- Seals a robot vacuum cleaner's lift-out dust bin to the air chimney of its cleaning head, which rises into the bin from below.
- Datum: the chimney's centre line, at the level of the bin's underside.
- Chimney: 67.7 × 17.7 mm outside at that level, corners rounded about 5 mm, top edge chamfered.
- Bin: a flat underside round an opening of 74.6 × 24.6 mm.
- On a flat floor the chimney stands centred, but for up to 1 mm to the left or right, along its long sides, and 0.2 mm forward or back, which is the play of bin and head. Over door strips it moves 3.3 mm up or down and 1.3 mm forward or back; a brief leak is allowed then.
- Up to 4,000 Pa of suction above the seal.
- The bin comes out daily, straight up. Dust and hair pass.
- 60,000 a year.

A foam ring would be rubbed away by a chimney that slides, so I use a wiper: a flat ring of EPDM, 0.6 mm thick, cut from sheet with a steel-rule die.

The hole is 64.7 × 16.2 mm, smaller than the chimney by 1.5 mm at each end and by 0.75 mm on each long side. Once the bin's opening is shortened as asked below, the lip therefore touches all round on a flat floor, wherever the play puts the chimney and up to full suction. It is free over 3.95 mm at the ends and 4.2 mm on the long sides, from the edge of the bin's opening inward, and bends aside when the chimney moves or the bin is lifted out.

Outside the opening a rim 3.2 mm wide, and 4.2 mm at the ends, is glued to the bin's underside, which makes the ring 81 × 31 mm. Suction pulls that rim against the bin and not off it.

At the ends of the float one long side can open by about 0.75 mm, or 1.1 mm at full suction, which the brief allows. 
A 0.5 mm sheet that overlaps the chimney by only 0.25 mm all round misses the brief on a flat floor in two ways. With 1 mm of play sideways, one short end can stand open by about 0.75 mm. And full suction lifts the lip, there free over 3.7 mm, off the chimney: as a cantilever of EPDM with a modulus of 4 MPa, or 5.3 MPa in a wide strip, it rises 1.5 × 0.004 × 3.7⁴ / (5.3 × 0.5³) = 1.7 mm, while 1.3 mm already draws its edge back by the 0.25 mm of overlap.

Hence the thicker sheet and the smaller hole. I also ask the bin's designer to make the opening 72.6 × 24.6 mm, 1 mm shorter at each end, and the ring is drawn for that. A lip that rises draws its edge back by about 0.57 × rise² / free length:

- Short ends: 1.5 mm of overlap, of which the play leaves 0.5 mm. Free over 3.95 mm, they rise 1.3 mm at full suction, which takes 0.24 mm.
- Long sides: 0.75 mm of overlap, of which the play leaves 0.55 mm. Free over 4.2 mm, they rise 1.6 mm, which takes 0.36 mm.

So the lip stays on the chimney all round. In the bin's present opening the ends would be free over 4.95 mm, rise 3.1 mm and open. A 0.8 mm sheet would hold there, but is 2.4 times as stiff and would drag more on the head. How far full suction lifts the lip is to be tested on this ring, in the shortened opening, with the chimney at the end of its play, and so is whether the head still sinks freely against its drag.

The part in build123d (millimetres):

```python
"""Inlet gasket. A wiper, glued by its rim under the bin. The chimney slides in it, and bends its free lip aside.

z is up, y is forward. The chimney's centre line stands at x = 0, y = 3; the ring's top, at z = 0.6, lies on the bin's underside.
"""

from build123d import *

DRAFT = 0.6
CHIMNEY_X = 32
CHIMNEY_REAR = -4
CHIMNEY_FRONT = 10
COLLAR_GAP = 5.3


def rect(x0, x1, y0, y1, r=0):
    return poly((x0, y0, r), (x1, y0, r), (x1, y1, r), (x0, y1, r))


def poly(*corners):
    """A polygon; a third number rounds that corner."""
    points = [c[:2] for c in corners]
    if sum(a[0] * b[1] - a[1] * b[0] for a, b in zip(points, points[1:] + points[:1])) < 0:
        points.reverse()
    with BuildSketch() as sketch:
        Polygon(*points, align=None)
        for x, y, r in (c for c in corners if len(c) == 3 and c[2]):
            fillet(sketch.vertices().sort_by_distance((x, y, 0))[0], r)
    return sketch.sketch


def prism(sketch, start, end, draft=DRAFT, plane=Plane.XY, r=0):
    """The sketch, extruded from one height to another; it narrows on the way by the draft. r rounds the edges of its far end."""
    way, solids = Vector(0, 0, 1 if end > start else -1), []
    for face in sketch.faces():
        solid = Solid.extrude(Pos(0, 0, start) * face, way * abs(end - start))
        if draft:
            sides = [f for f in solid.faces() if abs(f.normal_at().Z) < 0.5]
            solid = solid.draft(sides, Plane((0, 0, start), z_dir=way), draft)
        if r:
            solid = solid.fillet(r, solid.faces().sort_by(Axis((0, 0, 0), way))[-1].edges())
        solids.append(plane * solid)
    return solids


def pad(sketch, start, end, draft=DRAFT, plane=Plane.XY, mode=Mode.ADD, r=0):
    add(prism(sketch, start, end, draft, plane, r), mode=mode)


def chimney(grow=0):
    return rect(-CHIMNEY_X - grow, CHIMNEY_X + grow, CHIMNEY_REAR - grow, CHIMNEY_FRONT + grow, 3 + grow)


WIPER_T = 0.6
hole = rect(-CHIMNEY_X - 0.35, CHIMNEY_X + 0.35, CHIMNEY_REAR - 1.1, CHIMNEY_FRONT + 1.1, 4)  # the lip overlaps the chimney by 1.5 at the ends, for its sideways play, and by 0.75 on the long sides
outline = chimney(COLLAR_GAP + 3.2) - hole
thickness = WIPER_T

with BuildPart() as cut:
    pad(outline, 0, thickness, 0)

result = cut.part
```
